If a wheel of our 10 t rail cart climbs its rail, something must keep the cart over the track. One such guard sits near each wheel.

It bolts under a flat steel flange, 80 mm above the rail's top, by two M16 bolts set 50 mm either side of the rail's centre line. The flange ends 84 mm from the bolts toward the wheel, and nothing may reach further than 90 mm that way. The rail's head is 51 mm wide. Clip studs beside it reach up to 45 mm below the rail's top. The wheel's flange is 20 mm high, so a climbing wheel lifts the cart by that much.

In normal running it must never touch. In a derailment it may take 43 kN downward once and be replaced afterwards. 240 a year.

A fork that straddles the rail's head limits sideways travel and, with its root, also the drop. It can be one piece of 10 mm S235, laser-cut flat and bent once to an angle 170 mm wide, with a 16 mm inner radius.

The upright reaches 105 mm down, so the prongs end 25 mm below the rail's top. With a wheel riding on its flange they still overlap by 5 mm, and they pass 20 mm above the clip studs. The fork is 100 mm wide, which leaves 24.5 mm each side of the head, and its root runs 15 mm above the rail.

If 43 kN lands on the root, it acts about 21 mm from the flat: 0.9 kN m, against 235 x 170 x 10² / 4 = 1.0 kN m for the fully yielding section. The guard bends but should hold, if the load spreads over its full width; that needs a test. The bolt holes are 17.5 mm.

The model, in FreeCAD:

```python
"""Derailment guard, drawn upside down: z runs down from the flange's underside, x from the bolts toward the wheel."""

import math

import FreeCAD as App
import Part
from FreeCAD import Vector

GUARD_BOLT = 50
GUARD_HOLE = 17.5
GUARD_W, GUARD_T, GUARD_R = 170, 10, 16
GUARD_BACK, GUARD_FRONT, GUARD_H, GUARD_FORK, GUARD_PRONG = 30, 76, 105, 100, 40


def point(x, z):
    """A point of the guard's profile, on its side at -y."""
    return Vector(x, -GUARD_W / 2, z)


def line(a, b):
    """A straight edge of the profile."""
    return Part.LineSegment(point(*a), point(*b)).toShape()


def bend(r):
    """A quarter turn of the profile, from the flat up to the upright."""
    z = GUARD_R + GUARD_T
    s = r * math.sqrt(0.5)
    return Part.Arc(point(flat, z - r), point(flat + s, z - s), point(flat + r, z)).toShape()


flat = GUARD_FRONT - GUARD_R - GUARD_T
inner = GUARD_FRONT - GUARD_T
top = GUARD_R + GUARD_T
profile = Part.Wire([
    line((-GUARD_BACK, 0), (flat, 0)),
    bend(GUARD_R + GUARD_T),
    line((GUARD_FRONT, top), (GUARD_FRONT, GUARD_H)),
    line((GUARD_FRONT, GUARD_H), (inner, GUARD_H)),
    line((inner, GUARD_H), (inner, top)),
    bend(GUARD_R),
    line((flat, GUARD_T), (-GUARD_BACK, GUARD_T)),
    line((-GUARD_BACK, GUARD_T), (-GUARD_BACK, 0)),
])
guard = Part.Face(profile).extrude(Vector(0, GUARD_W, 0))

# the fork straddles the rail's head
fork = Part.makeBox(GUARD_T, GUARD_FORK, 2 * GUARD_PRONG,
                    Vector(inner, -GUARD_FORK / 2, GUARD_H - GUARD_PRONG))
fork = fork.makeFillet(GUARD_T, [e for e in fork.Edges if e.BoundBox.XLength > GUARD_T / 2])
guard = guard.cut(fork)

for y in (-GUARD_BOLT, GUARD_BOLT):
    guard = guard.cut(Part.makeCylinder(GUARD_HOLE / 2, GUARD_T, Vector(0, y, 0)))

result = guard
Part.show(result)
```
